Each corner post of a robot's cabinet has a bracket for a levelling foot: a flat plate that sticks out from the post. One of these pieces stiffens the plate on each side.

Datum: the post's face and the plate's underside.
- The plate reaches 90 mm out, is 44 mm wide and 20 mm thick. The piece stands against its side edge and against the post, and is welded to both.
- The foot's M16 stud passes through the plate 60 mm out. A nut 24 mm across flats on top must be reached with a ring spanner from above.
- Load: up to 9 kN on the foot, up or down, when the robot strikes an end stop, shared by the two pieces.
- Dry workshop, painted with the frame.
- Quantity: 960 a year.

Without help, the plate takes 9 kN × 60 mm = 540 N m at the post. On a section of 44 × 20 mm that is about 180 MPa, and the foot would spring. Two upright plates carry it far better, because their depth works in the direction of the load.

Each is 8 mm S235, 95 mm high at the post. With half the moment its root sees 270 N m / 12,000 mm³, about 22 MPa. From there the top edge slopes down to 28 mm at the outer end, since the moment falls to nothing at the stud. That end still stands 8 mm above the plate, which leaves a corner to weld in. The space between the pair stays open above, and its 44 mm take a ring spanner.

The outline is five straight cuts by laser, with no holes and no bends. It is the same from both sides, so there is no left or right hand.

The part in CadQuery (millimetres):

```python
"""Foot gusset."""

import cadquery as cq

BRACKET_OUT = 90
GUSSET_T = 8
GUSSET_H = 95
GUSSET_TIP = 28

gusset = (
    cq.Workplane("XZ")
    .workplane(offset=-GUSSET_T / 2)
    .polyline([(0, 0), (BRACKET_OUT, 0), (BRACKET_OUT, GUSSET_TIP), (GUSSET_T, GUSSET_H), (0, GUSSET_H)])
    .close()
    .extrude(GUSSET_T)
)

result = gusset
```
